A drone's domed hatch cover is a thin 1.5 mm shell. It needs stiffening, and something must hold its rain seal inside the hatch.
- Datum: body floor, centre of the dome at x = 2, y = 0; mm.
- Cover's inner face: half-axes 217 × 148 at z = 0, plan exponent 2.3. At height share h of 159, both shrink by √(1 − h^2.3) × (1 − 0.04h). The body's skin lies 1 mm below.
- Hatch edge: 11 mm inside a hexagon with corners (±129, 0) and (±70, ±103) from the centre; end corners R64, the other four R9.
- Seal: bought sponge strip, 4 thick and 6 high, pressed sideways by about 1.2 against the hatch edge.
- Must not stop the cover from lifting straight off.
- Outdoors, 0 to 40 C. 150 a year.

The piece is a closed ring that follows a dome in height and a rounded hexagon in plan. Printing it in PA12 powder needs no tool for that shape.

Its section is an angle. The upright wall stands 2.8 mm inside the hatch edge, which is the 4 mm sponge less 1.2 mm of squeeze. Because the seal works sideways, the cover's fixings need not press it down, and the cover still lifts straight off.

The wall reaches 8 mm below the body's skin, deep enough to back the whole 6 mm strip. A 5 mm wide flange follows the cover's inner face, 0.1 mm under it for glue. It gives the bond its area and turns the cover's thin edge into a stiff ribbed section. Wall and flange are both 1.2 mm thick, to keep the ring light.

CAD program (CadQuery, mm):

```python
"""Canopy skirt. It stiffens the canopy, and carries the seal down into the hatch."""

import math
import cadquery as cq

BOND = 0.1  # glue line
ARM_SHIFT = 2  # each of the drone's arms is set this far aside
BODY_X = ARM_SHIFT  # the dome is centred on the two side arms
BODY_A, BODY_B, BODY_H = 216, 147, 158
FULLNESS, LEAN = 2.3, 0.04
CANOPY_TIP, CANOPY_SIDE, CANOPY_Y = 129, 70, 103
CANOPY_GAP, CANOPY_LAP = 1, 11
SEAL_T = 4
SEAL_SQUEEZE = 1.2
SKIRT_AT, SKIRT_H, SKIRT_WALL, SKIRT_FLANGE = CANOPY_LAP + SEAL_T - SEAL_SQUEEZE, 8, 1.2, 5


def girth(height):
    """The dome's width at a share of its height, as a share of its width at the floor."""
    return math.sqrt(1 - height ** FULLNESS) * (1 - LEAN * height)


def plan(a, b, z):
    spokes = [(math.cos(k * math.pi / 12), math.sin(k * math.pi / 12)) for k in range(24)]
    reach = [(abs(c) ** FULLNESS + abs(s) ** FULLNESS) ** (-1 / FULLNESS) for c, s in spokes]
    points = [cq.Vector(BODY_X + a * r * c, b * r * s, z) for r, (c, s) in zip(reach, spokes)]
    return cq.Wire.assembleEdges([cq.Edge.makeSpline(points, periodic=True, parameters=list(range(25)))])


def dome(grow=0):
    """The body's skin, grown outward."""
    heights = [0] + [math.sin(math.radians(a)) for a in (8, 16, 24, 32, 40, 48, 56, 64, 72, 80, 87)]
    sections = [plan((BODY_A + grow) * girth(h), (BODY_B + grow) * girth(h), (BODY_H + grow) * h) for h in heights]
    return cq.Workplane(obj=cq.Solid.makeLoft(sections))


def canopy_prism(inset):
    """The canopy seen from above, further in; its ends are rounded off to leave a land for the thumb screws."""
    half = [(CANOPY_TIP, 0), (CANOPY_SIDE, CANOPY_Y), (-CANOPY_SIDE, CANOPY_Y)]
    return (
        cq.Workplane("XY", origin=(BODY_X, 0, BODY_H / 2))
        .polyline([(s * x, s * y) for s in (1, -1) for x, y in half])
        .close()
        .offset2D(-inset, "intersection")
        .extrude(BODY_H)
        .edges("|Z").edges("<X or >X").fillet(75 - inset)
        .edges("|Z").edges("<Y or >Y").fillet(20 - inset)
    )


def hatch_band(insets, grows):
    """A band that follows the canopy's outline between two insets, and the skin between two heights over it."""
    return (
        dome(max(grows))
        .intersect(canopy_prism(min(insets)))
        .cut(canopy_prism(max(insets)))
        .cut(dome(min(grows)))
    )


top = CANOPY_GAP - BOND
skirt = hatch_band((SKIRT_AT, SKIRT_AT + SKIRT_FLANGE), (-SKIRT_H, top))
skirt = skirt.cut(dome(top - SKIRT_WALL).intersect(canopy_prism(SKIRT_AT + SKIRT_WALL)))

result = skirt
```
